A hand-tightened brass nut clamps the neck of a welding torch. The neck is live and the nut gets touched, so something must separate them and still pass the clamping force, about 700 N.

Datum: the front face of the neck's live collar, z toward the arc.

- Live collar: 26 mm across, from z = -4 to 0, its edges broken by 0.3 mm. In front of it the live neck is 20 mm across, up to z = 7.
- Behind it: a live body, also 26 mm across, ends at z = -5. The insulating seat round that body ends at z = -7.
- Nut: 30.5 mm bore, ending in a shoulder with a 24 mm hole, 4 mm long, its edges broken by 0.5 mm. Its thread lets the shoulder stand anywhere from z = 2 to 5.
- A dead steel collar, 28 mm across, begins at z = 10.

The neck gets hot in long welds. The nut must turn without dragging the neck along. 1,500 a year, plus spares.

Heat and a turning nut both point to PTFE: it insulates, stands about 250 °C and slides. It is turned from both ends.

The part is a stepped bush. Its wide end, 30 mm outside with a 26.2 mm bore, reaches back over the live collar and the end of the live body to z = -6.5, half a millimetre short of the insulating seat. Its narrow end, 23.5 mm outside and 20.2 mm inside, passes through the nut's hole and on to z = 10. There it covers the end of the live neck by 3 mm and meets the dead collar.

Between the steps lie 3 mm of PTFE, which carry the clamp. With their edges broken, the nut presses only outside 25 mm and the live collar only inside 25.4 mm. They face each other on a ring just 0.2 mm wide, so the clamp crosses the PTFE in shear: 700 / (π × 25.2 × 3) = 2.9 MPa. Cold PTFE yields in shear at about 6 MPa, but at 100 °C it has lost about half of that. PTFE creeps, and the more the harder it is pressed, so the nut is for hands only, not for a spanner, and is tightened again, cold, after the first long welds. Once the wide end has been pushed back by half a millimetre, it rests on the insulating seat and takes the clamp off the neck; a new insulator is then due. So the part as drawn does not hold the clamp through long welds, and each tightening only uses up that half millimetre. It must be turned from PEEK, to the same sizes: that also insulates and stands about 250 °C, and it is some ten times as strong. It slides less well, but a pin keys the neck to the live body, so that the nut cannot drag it along. The walls are 1.9 and 1.65 mm.

The part in CadQuery (millimetres):

```python
"""Neck insulator. z = 0 is its wide end, 6.5 mm behind the front face of the live collar; z looks toward the arc."""

import cadquery as cq

TORCH_D = 26
SEAT_D = 31
NECK_D = 20

edge = 0.2  # chamfer on the outer corners

# between the live collar and the nut
flange_r, flange_length = (SEAT_D - 1) / 2, 9.5
neck_r, neck_length = (NECK_D + 3.5) / 2, 7
torch_r, torch_depth = (TORCH_D + 0.2) / 2, 6.5
bore_r = (NECK_D + 0.2) / 2
length = flange_length + neck_length

# (r, z) half section, revolved about z
result = (
    cq.Workplane("XZ")
    .polyline([
        (flange_r - edge, 0),
        (flange_r, edge),
        (flange_r, flange_length - edge),
        (flange_r - edge, flange_length),
        (neck_r, flange_length),
        (neck_r, length - edge),
        (neck_r - edge, length),
        (bore_r + edge, length),
        (bore_r, length - edge),
        (bore_r, torch_depth + edge),
        (bore_r + edge, torch_depth),
        (torch_r, torch_depth),
        (torch_r, edge),
        (torch_r + edge, 0),
    ])
    .close()
    .revolve(360, (0, 0, 0), (0, 1, 0))
)
```
